Please design the support for a satellite antenna inside an aircraft's nose. All positions are from the centre of the nose bulkhead's front face.

The antenna is a cylinder 28 mm across and 58 mm long, of 20 g. Its flat base is centred 15 mm ahead of the face and 21 mm toward the belly, and it leans 45° toward the back. The base has two M3 threads 20 mm apart, across the aircraft, and between them a connector 8 mm across that stands out 7 mm. Its lead goes on to a 10 mm hole in the bulkhead, 31 mm toward the belly.

The bulkhead is 3 mm thick, with two 3.4 mm holes 10 mm either side of the centre, reached from behind. The nose leaves a radius of 43 mm, less three posts 8.5 mm across on a radius of 34 mm, one of them toward the back. A landing gives 10 g. It's dry in there. 60 a year.

The load is only 20 g × 10 g, or 2 N, so access decides the shape: a screwdriver and the lead have to reach the antenna's base from behind.

I make it as a small desk. A 3 mm plate slopes at 45° under the antenna, on two side cheeks of 1.5 mm, and the space behind it is open. The plate has a 9 mm hole for the connector and two 3.4 mm holes for the screws. It is 30 mm wide, 1 mm more than the antenna on each side, and passes between the nose's posts.

In front, a foot 3 mm thick carries two bosses, 8.5 mm across and 8 mm high, over the bulkhead's holes. They hold M3 heat-set inserts and stay under the leaning antenna. Sintered PA12 gives slope, cheeks and bosses in one piece and doesn't screen the antenna, as metal might.

The model, in FreeCAD:

```python
"""Antenna bracket. A desk on the front bulkhead, open behind for the antenna's screws and lead.

x runs across the aircraft, y toward the belly and z toward the nose. The centre of the bulkhead's front face lies at (0, 0, 738).
"""

import math
import FreeCAD as App
import Part
from FreeCAD import Vector

NOSE_DECK = 735
ANTENNA, ANTENNA_SCREWS, ANTENNA_AT, ANTENNA_TILT = (28, 58), 20, (21, 753), 45  # it leans to the back, and so sees the sky in hover and in cruise
PLY = 3
INSERT_D, INSERT_L, BOSS_D, CLEAR_M3 = 4, 4, 8.5, 3.4  # M3 heat-set inserts


def sin(a):
    return math.sin(math.radians(a))


def cos(a):
    return math.cos(math.radians(a))


def tan(a):
    return math.tan(math.radians(a))


def block(x0, x1, y0, y1, z0, z1):
    return Part.makeBox(abs(x1 - x0), abs(y1 - y0), abs(z1 - z0), Vector(min(x0, x1), min(y0, y1), min(z0, z1)))


def rod(d, a, b):
    way = Vector(*b) - Vector(*a)
    return Part.makeCylinder(d / 2, way.Length, Vector(*a), way)


def placed(shape, place):
    return shape.transformed(place.toMatrix())


HANDS = (1, -1)
UPSIDE_DOWN = App.Rotation(Vector(1, 0, 0), 180)


def insert_holes(places):
    return [placed(rod(INSERT_D, (0, 0, 1), (0, 0, -INSERT_L - 3)), place) for place in places]


ANTENNA_SEAT = App.Placement(Vector(0, *ANTENNA_AT), App.Rotation(Vector(1, 0, 0), ANTENNA_TILT))
BRACKET_PLATE = 3
BRACKET_SEATS = [App.Placement(Vector(h * ANTENNA_SCREWS / 2, 0, NOSE_DECK + PLY), UPSIDE_DOWN) for h in HANDS]

floor, half = NOSE_DECK + PLY, ANTENNA[0] / 2 + 1
(y, z), toe, crest = ANTENNA_AT, ANTENNA_AT[1] - floor - BRACKET_PLATE, 7
top = (y + crest * cos(ANTENNA_TILT), z + crest * sin(ANTENNA_TILT))
back = (top[0] + BRACKET_PLATE * sin(ANTENNA_TILT), top[1] - BRACKET_PLATE * cos(ANTENNA_TILT))

profile = [(-5, floor), (back[0], floor), back, top, (y - toe / tan(ANTENNA_TILT), z - toe), (-5, z - toe)]
outline = Part.makePolygon([Vector(-half, *p) for p in profile + profile[:1]])
bracket = Part.Face(outline).extrude(Vector(2 * half, 0, 0))
bracket = bracket.multiFuse([placed(rod(BOSS_D, (0, 0, 0), (0, 0, -8)), seat) for seat in BRACKET_SEATS]).removeSplitter()
bracket = bracket.cut(placed(block(1.5 - half, half - 1.5, -12, 20, -BRACKET_PLATE, -40), ANTENNA_SEAT))
for d, x in ((9, 0), (CLEAR_M3, -ANTENNA_SCREWS / 2), (CLEAR_M3, ANTENNA_SCREWS / 2)):
    bracket = bracket.cut(placed(rod(d, (x, 0, 0), (x, 0, -BRACKET_PLATE)), ANTENNA_SEAT))
for hole in insert_holes(BRACKET_SEATS):
    bracket = bracket.cut(hole)

result = bracket.removeSplitter()
Part.show(result)
```
